- Carries a lead screw's nut inside a robot's palm, and moves three fingers at once.
- Quantity: 60 a year, each doing about 240,000 grips a year.
- On the axis: nut body 9.95 across, with a 14 mm flange in front.
- Behind: a guide sleeve, 41 across, with three M3 threads on a 21 circle.
- At 0°, 120° and 240°: a hardened 3 mm crank pin, square to the radius and to the axis. It moves between 89.5 and 91.7 from the axis as the finger swings.
- Each pin spans an 8.2 mm gap between the finger's sides. A fixed block begins at radius 100.
- Palm: 26 deep inside; at least 15 of travel is needed.
- Load: 300 N along the axis at each pin, with little play.

Each arm is a cantilever that sees full load at every grip. With 9 mm of thickness, 17 mm of travel remains. The weakest section runs through a screw hole, 10.5 from the axis: 300 × 81 / 174 mm³ = 140 MPa. With the hole's notch effect, that is too much for 6061 over millions of cycles, and the forks also rub on hardened pins. So it is 42CrMo4, laser-cut from plate and faced.

The arms taper from a broad root to 7.8 mm, which leaves 0.2 a side between the finger's sides. The three guide screws lie in line with the arms, where the 27 mm hub has most metal round them.

Each end is slit 3.03 wide and 7.5 deep, so the pin can slide along the radius with 0.03 of play. The tines are 3.0 thick; at 4.7 mm of lever they see 300 × 4.7 / 11.6 = 122 MPa.

CAD program (FreeCAD, mm):

```python
"""Spider."""

import FreeCAD as App
import Part
from FreeCAD import Vector
from math import cos, hypot, radians, sin

NUT_D = 10
SPIDER_T, SPIDER_W, SPIDER_HUB, SPIDER_R, FORK_DEPTH, FORK_W = 9, 7.8, 27, 94.5, 7.5, 3.03
SPIDER_ROOT_W, SPIDER_TAPER = 16, 72
GUIDE_PCD = 21
CLEAR = {2: 2.4, 2.5: 2.9, 3: 3.4, 4: 4.5, 5: 5.5, 6: 6.6, 8: 9}
SUNK = 2.24  # ISO 10642 head, in diameters


def polar(r, angle):
    return r * cos(radians(angle)), r * sin(radians(angle))


def circle_of(d, count, first=0):
    return [polar(d / 2, first + 360 * k / count) for k in range(count)]


def turned(profile):
    """A turned piece, from corners (diameter, z)."""
    points = [Vector(d / 2, 0, z) for d, z in profile]
    section = Part.Face(Part.makePolygon(points + points[:1]))
    return section.revolve(Vector(0, 0, 0), Vector(0, 0, 1), 360)


def countersink(d, depth):
    return turned([(0, 1), (SUNK * d + 2, 1), (CLEAR[d], -(SUNK * d - CLEAR[d]) / 2), (CLEAR[d], -depth), (0, -depth)])


def around(shape, count):
    """Copies of the shape, evenly spaced about Z."""
    return [shape.rotated(Vector(0, 0, 0), Vector(0, 0, 1), 360 * k / count) for k in range(count)]


GUIDE_HOLES = circle_of(GUIDE_PCD, 3)


def spider_blank():
    z = -SPIDER_T / 2
    hub = Part.makeCylinder(SPIDER_HUB / 2, SPIDER_T, Vector(0, 0, z))
    points = [
        Vector(0, -SPIDER_ROOT_W / 2, z),
        Vector(SPIDER_TAPER, -SPIDER_W / 2, z),
        Vector(SPIDER_R, -SPIDER_W / 2, z),
        Vector(SPIDER_R, SPIDER_W / 2, z),
        Vector(SPIDER_TAPER, SPIDER_W / 2, z),
        Vector(0, SPIDER_ROOT_W / 2, z),
    ]
    arm = Part.Face(Part.makePolygon(points + points[:1])).extrude(Vector(0, 0, SPIDER_T))
    blank = hub.multiFuse(around(arm, 3)).removeSplitter()
    # upright edges where the arms meet the hub
    roots = [e for e in blank.Edges
             if abs(e.CenterOfMass.z) < 0.001 and hypot(e.CenterOfMass.x, e.CenterOfMass.y) < SPIDER_HUB]
    return blank.makeFillet(6, roots)


def make_spider():
    """Three-armed nut carrier. Each fork drives a finger's crank pin."""
    spider = spider_blank()
    spider = spider.cut(Part.makeCylinder(NUT_D / 2, SPIDER_T, Vector(0, 0, -SPIDER_T / 2)))
    fork = Part.makeBox(2 * FORK_DEPTH, SPIDER_HUB, FORK_W,
                        Vector(SPIDER_R - FORK_DEPTH, -SPIDER_HUB / 2, -FORK_W / 2))
    for slot in around(fork, 3):
        spider = spider.cut(slot)
    hole = countersink(3, SPIDER_T)
    for x, y in GUIDE_HOLES:
        spider = spider.cut(hole.translated(Vector(x, y, SPIDER_T / 2)))
    return spider.removeSplitter()


result = make_spider()
Part.show(result)
```
